Two live cell terminals, at up to 4.2 V, lie soldered on a small circuit board and must be covered against a slipped tool or a loose strand while the pack is built and afterwards. Take the edge of the cell's sealed flap as datum, and the cell's midline. The terminals run 5.5 mm out from that edge, are 3 mm wide and 0.2 mm thick, and sit 8 mm either side of the midline. A thermistor's two leads end between them, 4.4 mm out; its raised bead is on the flap, ending 0.6 mm behind the edge. The lid is 2.4 mm above the terminals. 50,000 a year, up to 45 °C.

Fish paper resists being pierced by a solder point better than a thin film does, and 0.25 mm of it takes little of the 2.4 mm above. It is self-adhesive, so it goes on by hand straight after soldering.

One piece covers both terminals beyond the flap, and the thermistor's leads. The terminals span 19 mm over their outer edges; at 22 mm the paper passes them by 1.5 mm on each side. It is laid against the thermistor's bead, so its 7 mm width starts 0.6 mm behind the flap's edge and ends 0.9 mm past the terminals' tips, still on the circuit board, which runs to 14.4 mm from that edge. A 6 mm paper laid there would leave 0.1 mm of both live tips bare, and a steel-rule die's tolerance of about 0.25 mm can add to that; at 7 mm the same tolerance still leaves 0.65 mm past the tips. If a hand lays the paper short of the bead, it has 0.6 mm to spare before the terminals show at the flap.

The outline is a plain rectangle with 1 mm corners, cut on a steel-rule die.

The model, in CadQuery:

```python
"""Insulator. The origin is the middle of its face on the terminals, on the cell's midline and 2.9 mm out from the flap's edge; X points out along the terminals, Z to the lid."""

import cadquery as cq

PAPER_L = 7  # from the thermistor's bead to 0.9 past the terminals' tips
PAPER_W = 22
PAPER_T = 0.25
length = PAPER_L
width = PAPER_W
thickness = PAPER_T
radius = 1

result = (
    cq.Workplane("XY")
    .rect(length, width)
    .extrude(thickness)
    .edges("|Z")
    .fillet(radius)
)
```
